- Leads 24 duplex patch cords (2 x 4 mm) sideways out of a drawer's right front corner, without a sharp bend. For work on the cords the drawer tilts 45 degrees, front down, with its door open.
- Datum: x = 0 on the outer face of the drawer's 1.5 mm side plate, outward positive; y = 0, z = 0 at the centre of the part's rear end; rear is +y.
- The plate has a half-round notch of 7.4 mm radius, centred at y 1 and open to the front, and a 4.8 mm hole at y 24, z 0 for a push fastener.
- Panels pass at x -3.5. The housing's arm, x 6 to 7.5, ends at z -9.5.
- A door stops at y -46.8. Its hook catches an edge at x -3.5, z -0.7 to 4.3, up to 2.3 mm thick. Lying level, its lower edge comes to y -47.1, from z -22.7 to -19.7, and must be kept from moving back.
- Room outward: 25 mm. Room upward: to z 16.2, the top of the 1U housing; up to x 7.5, under its cover, to z 15.
- Bend radius 25 mm or more; V-0 plastic.
- 5,000 a year.

Cords need a smooth flared face in two directions, which moulding gives directly. I choose V-0 PC-ABS with a 2 mm wall.

The mouth is a trough lying on its side: two wings joined by a half-round rear end. It is 10 mm high inside, and at about 50 mm long it has over twice the 192 mm² the cords fill. The face flares on a 30 mm radius through 47 degrees and ends 22 mm out, inside the 25 allowed. Its rim rises to z 15.9, 0.3 mm under the housing's top. Where it crosses the housing's arm it is still shallow and clears it by about 1.5 mm.

A guard hangs across the front from the upper wing. It stops about 1.8 mm above the lower one, so a 2 mm cord has to be pressed through. In the tilted drawer the cords slide into this lower front corner, and a gap of 2.9 mm, through which a cord slips in freely, would be 0.9 mm wider than the cord and let it fall out again. The guard's inner edge, at x -3.5, is also what the door's hook catches.

The round end sits in the plate's notch with 0.4 mm play above and below, and 1.4 mm behind, which gives room to tip it in. Outside, a 32 mm tab takes the fastener. Inside, a skirt reaches down to z -22 and blocks the level door's edge.

The part in FreeCAD (millimetres):

```python
"""Right clip."""

import math
import FreeCAD as App
import Part
from FreeCAD import Vector

SHEET_T = 1.52
PLAY, FIT = 0.5, 0.1  # between painted faces, and in moulded seats
DRAWER_SIDE = 216
FLOOR_LOW = SHEET_T + 1
FLOOR_TOP = FLOOR_LOW + SHEET_T
BAYS = 4
BAY = 106
BAY_ROOM = BAYS * BAY / 2 + PLAY  # panels of 105 x 35 are drawn straight out, so clips and keepers stand no further in
PUSH_D = 4.8
CURL_R = 2.25
DOOR_T = 3
LATCH_T = 2
LATCH_PLAY = 0.25
RIB_H = LATCH_T + 2 * LATCH_PLAY
DOOR_STOP = DOOR_T / 2 + RIB_H
FRONT_HINGE = (2 * FIT - DOOR_STOP, FLOOR_TOP + CURL_R)
CLIP_Y = 47
CLIP_WALL = 2
CLIP_FILLET = 0.8
THROAT = 5
FLARE_R, FLARE, CLIP_INNER = 30, 47, BAY_ROOM - DRAWER_SIDE  # the face that starts the cords on a 30 mm bend
CLIP_FRONT, CLIP_PLAY = FRONT_HINGE[0] + DOOR_STOP - CLIP_Y, 0.4
CRADLE_R, CORD_GAP = THROAT + CLIP_WALL + CLIP_PLAY, 1.9  # the draft takes 0.14 off the gap; a 2 mm cord is pressed through
CLIP_TAB_L, CLIP_TAB_H, CLIP_TAB_T, CLIP_TAB_DRAFT, PUSH_Y = 32, 12, 2.4, 0.6, 24
SKIRT_X, SKIRT_REAR, SKIRT_LOW = -SHEET_T - CLIP_PLAY, -9, -22  # reaches down inside the flange and behind the door's edge
DRAFT = 1


def tan(degrees):
    return math.tan(math.radians(degrees))


def flare_point(depth, degrees):
    """A point of the clip's wall, with z as the distance from the axis, so deep under the face that the cords lie on."""
    angle = math.radians(degrees)
    return Vector((FLARE_R - depth) * math.sin(angle), 0, THROAT + FLARE_R - (FLARE_R - depth) * math.cos(angle))


def inner_point(depth):
    """The point at the clip's inner edge, so deep under that face."""
    point = flare_point(depth, 2 * DRAFT)
    return Vector(CLIP_INNER, 0, point.z - (point.x - CLIP_INNER) * tan(2 * DRAFT))


def line(start, end):
    return Part.LineSegment(start, end).toShape()


def flare_line(depth):
    """That face, or a line so deep under it, from the clip's inner edge to its rim."""
    bottom = flare_point(depth, 2 * DRAFT)
    return [
        line(inner_point(depth), bottom),
        Part.Arc(bottom, flare_point(depth, FLARE / 2), flare_point(depth, FLARE)).toShape(),
    ]


def wall():
    """The wall's section in x and radius."""
    inner, outer = flare_line(0), flare_line(CLIP_WALL)
    return Part.Face(Part.Wire(
        inner
        + [line(flare_point(0, FLARE), flare_point(CLIP_WALL, FLARE))]
        + outer[::-1]
        + [line(inner_point(CLIP_WALL), inner_point(0))]
    ))


def prism(points, height):
    """A prism on the points in x and y, half of it above z = 0 and half below."""
    corners = [Vector(x, y, -height / 2) for x, y in points]
    return Part.Face(Part.makePolygon(corners + corners[:1])).extrude(Vector(0, 0, height))


def beyond(y, side):
    """The room in front of (side -1) or behind (side 1) a drafted face that starts at y on the inner edge."""
    reach = 30
    return prism(
        [
            (CLIP_INNER - reach, y + side * reach * tan(DRAFT)),
            (CLIP_INNER + reach, y - side * reach * tan(DRAFT)),
            (CLIP_INNER + reach, y + side * reach),
            (CLIP_INNER - reach, y + side * reach),
        ],
        2 * reach,
    )


# the wall, led round the clip's half-round end and forward along both wings
wing = wall().extrude(Vector(0, CLIP_FRONT, 0))
horn = wall().revolve(Vector(0, 0, 0), Vector(-1, 0, 0), 180)
horn = horn.multiFuse([wing, wing.mirror(Vector(0, 0, 0), Vector(0, 0, 1))])

# hangs from the upper wing, keeps the cords in and is the keeper of the door latch
rim, low = flare_point(0, FLARE), Vector(CLIP_INNER, 0, CORD_GAP - THROAT)
chord = (rim - low).Length
start = math.radians(2 * DRAFT)
bend = math.atan2(rim.z - low.z, rim.x - low.x) - start
half = chord / 2 / math.cos(bend / 2)
middle = low + Vector(half * math.cos(start + bend / 2), 0, half * math.sin(start + bend / 2))
guard = Part.Face(Part.Wire(
    flare_line(CLIP_WALL / 2)
    + [
        line(flare_point(CLIP_WALL / 2, FLARE), rim),
        Part.Arc(rim, middle, low).toShape(),
        line(low, inner_point(CLIP_WALL / 2)),
    ]
))
guard.translate(Vector(0, CLIP_FRONT, 0))
guard = guard.extrude(Vector(0, 2 * CLIP_WALL, 0)).cut(beyond(CLIP_FRONT + CLIP_WALL, 1))

# drawn with its depth along y, then turned to point down
skirt_top = THROAT + CLIP_WALL / 2
inset = (-SKIRT_LOW - skirt_top) * tan(DRAFT / 2)
skirt = Part.makeWedge(
    CLIP_INNER, skirt_top, CLIP_FRONT, CLIP_FRONT + inset, CLIP_INNER + inset,
    SKIRT_X, -SKIRT_LOW, SKIRT_REAR, SKIRT_REAR - inset, SKIRT_X - inset,
)
skirt.rotate(Vector(0, 0, 0), Vector(1, 0, 0), -90)

# tab for the push fastener
tab = prism(
    [
        (0, 0),
        (CLIP_TAB_T, 0),
        (CLIP_TAB_T - CLIP_TAB_L * tan(CLIP_TAB_DRAFT), CLIP_TAB_L),
        (0, CLIP_TAB_L),
    ],
    CLIP_TAB_H,
)
tab = tab.cut(Part.makeCylinder(THROAT + CLIP_WALL - PLAY, 2 * CLIP_WALL, Vector(0, 0, 0), Vector(1, 0, 0)))
tab = tab.cut(Part.makeCylinder(PUSH_D / 2, 2 * CLIP_WALL, Vector(0, PUSH_Y, 0), Vector(1, 0, 0)))

clip = horn.fuse(guard).cut(beyond(CLIP_FRONT, -1)).fuse(skirt).fuse(tab).removeSplitter()
root = App.BoundBox(CLIP_WALL, 0, -1, CLIP_TAB_T, CRADLE_R + 1, 1)
result = clip.makeFillet(CLIP_FILLET, [edge for edge in clip.Edges if root.isInside(edge.CenterOfMass)])
Part.show(result)
```
